- The driven side of a robot's forearm, from the elbow to the wrist drive 335 mm on.
- Datum: elbow axis (0, 0), inner face z = 0, X toward the wrist.
- Elbow flange: Ø20 pilot, six M5 on Ø31 (first at 30°), Ø4 dowel at (15.5, 0). 110 N m peak.
- Wrist hub, Ø66, at (335, 0): Ø11 pilot, six M3 on Ø18 (first at 30°), Ø2.5 dowel at (344, 0).
- Six Ø12 spacers with M5 threads: x = 104, 181, 252, y = ±43.
- Two Ø12 stop bars, M5, at (80.5, ±43), standing 2 mm into the plate. At the end of travel one passes 1.1 kN sideways into it.
- Covers outside: M3 on R49.5 at 180° and ±110° about the elbow, at 0° and ±70° about the wrist, and at (60, ±49.5), (270, ±49.5); M4 at (161.7, ±22.5), (178.3, ±22.5).
- Gauge holes Ø4: (18.4, 44.3), (317.8, -41.6).
- Section limit 125 mm wide. Every gram loads the shoulder.
- One a year.

Threads for the covers and countersinks for M5 want thickness; the shoulder wants little mass. So the plate is 8 mm of 6061 with two pockets, 5.5 deep and 70 wide, milled from the outer side. They save about 210 g.

The remaining section is stiff: two 20.5 mm edge bands of full thickness and a 2.5 mm floor give 755,000 mm⁴, and 110 N m bends it to about 12 MPa where the stop bars' holes weaken it most.

Full thickness stays where something is clamped: round both axes, under the spacers, and in a 36 mm land between the pockets that holds the cover's M4 threads. The outline is two R55.5 ends and their tangents, 111 mm wide.

The stop bars sit in Ø12.1 sockets 2 mm deep, so their 1.1 kN bears on the wall at 45 MPa and doesn't shear the screws. Spacer and bar screws are countersunk to lie flush under the covers. The plate is anodised black.

The model, in CadQuery:

```python
"""Rear forearm plate."""

import math
import cadquery as cq


def polar(radius, angle, centre=(0, 0)):
    return (centre[0] + radius * math.cos(math.radians(angle)), centre[1] + radius * math.sin(math.radians(angle)))


def both_sides(*points):
    return [(x, side * y) for x, y in points for side in (1, -1)]


FORE_LENGTH = 335
SWING = {"J3": 105}  # each way from the stretched arm
OVERRUN = {"J3": 1}  # from the controller's limit to the stop or buffer
GAUGE_PIN, GAUGE_ANGLE = 4, 112.5  # mastering: a gauge pin passes two reamed holes, which bear no load, at each joint's zero
FLOAT = 0.1  # the stop bars' play in their sockets, on the diameter
CLEAR = {3: 3.4, 5: 5.5}
SUNK_HEAD = 2.24  # ISO 10642, times the thread

LARGE = dict(pilot=20, flange_screw=5, flange_circle=31, flange_pin=4, gauge_radius=48)  # J1, J2, J3
MEDIUM = dict(pilot=11, flange_screw=3, flange_circle=18, flange_pin=2.5, gauge_radius=45)  # J4, J5
ARM_RADIUS = 53.5
CHEEK = 8
FORE_RADIUS = 55.5
FORE_SEAM = 170
SEAM_SCREW = (8.3, 22.5)  # from the seam, from the middle


def fore_half_screws(length, side_screw):
    """Rim screws and seam screws of one half of the forearm's cover, from its axis."""
    return [polar(49.5, 180 + a) for a in (0, 70, -70)] + both_sides((side_screw, 49.5)), both_sides((length - SEAM_SCREW[0], SEAM_SCREW[1]))


ELBOW_HALF, WRIST_HALF = (FORE_SEAM, 60), (FORE_LENGTH - FORE_SEAM, 65)  # length, side screws
FORE_RIM, FORE_SEAM_SCREWS = (a + [(FORE_LENGTH - x, y) for x, y in b] for a, b in zip(fore_half_screws(*ELBOW_HALF), fore_half_screws(*WRIST_HALF)))
FORE_SPACERS = both_sides((104, 43), (181, 43), (252, 43))
FORE_POCKETS, FORE_POCKET_WIDTH, FORE_POCKET_DEPTH = ((52, 152), (188, 294)), 70, 5.5
BAR_DIAMETER, BAR_SOCKET, BAR_OFFSET, BUFFER_RING = 12, 2, 43, (24, 6)
BAR_ANGLE = math.radians(180 - SWING["J3"] - OVERRUN["J3"])
STOP_BARS = both_sides((round((ARM_RADIUS + BUFFER_RING[0] / 2 + BAR_OFFSET * math.cos(BAR_ANGLE)) / math.sin(BAR_ANGLE), 1), BAR_OFFSET))
J4_IN_FORE = (FORE_LENGTH, 0)


def forearm_plate(pockets):
    """The plate before the holes for its drives and gauge pins; z = 0 is the inner face."""
    plate = (
        cq.Workplane("XY")
        .center(FORE_LENGTH / 2, 0)
        .slot2D(FORE_LENGTH + 2 * FORE_RADIUS, 2 * FORE_RADIUS)
        .extrude(CHEEK)
    )
    for start, end in pockets:
        pocket = (
            cq.Workplane("XY", origin=((start + end) / 2, 0, CHEEK - FORE_POCKET_DEPTH))
            .box(end - start, FORE_POCKET_WIDTH, FORE_POCKET_DEPTH, centered=(True, True, False))
            .edges("|Z")
            .fillet(12)
        )
        plate = plate.cut(pocket)
    sockets = cq.Workplane("XY").pushPoints(STOP_BARS).circle((BAR_DIAMETER + FLOAT) / 2).extrude(BAR_SOCKET)
    return (
        plate.faces(">Z")
        .workplane(origin=(0, 0, 0))
        .pushPoints(FORE_SPACERS + STOP_BARS)
        .cskHole(CLEAR[5], SUNK_HEAD * 5, 90)
        .cut(sockets)
        .faces(">Z")
        .workplane(origin=(0, 0, 0))
        .pushPoints(FORE_RIM)
        .hole(3)
        .faces(">Z")
        .workplane(origin=(0, 0, 0))
        .pushPoints(FORE_SEAM_SCREWS)
        .hole(4)
    )


def output_holes(plate, s, centre):
    """Pilot, screws and dowel by which a plate sits on a drive's output flange."""
    origin = (*centre, 0)
    return (
        plate.faces(">Z")
        .workplane(origin=origin)
        .hole(s["pilot"])
        .faces("<Z")
        .edges(cq.selectors.NearestToPointSelector(origin))
        .chamfer(0.3)
        .faces(">Z")
        .workplane(origin=origin)
        .polarArray(s["flange_circle"] / 2, 30, 360, 6)
        .hole(CLEAR[s["flange_screw"]])
        .faces(">Z")
        .workplane(origin=origin)
        .pushPoints([(s["flange_circle"] / 2, 0)])
        .hole(s["flange_pin"])
    )


FORE_GAUGES = [polar(LARGE["gauge_radius"], 180 - GAUGE_ANGLE), polar(MEDIUM["gauge_radius"], -GAUGE_ANGLE, J4_IN_FORE)]

part = forearm_plate(FORE_POCKETS)
part = output_holes(part, LARGE, (0, 0))
part = output_holes(part, MEDIUM, J4_IN_FORE)

result = part.faces(">Z").workplane(origin=(0, 0, 0)).pushPoints(FORE_GAUGES).hole(GAUGE_PIN)
```
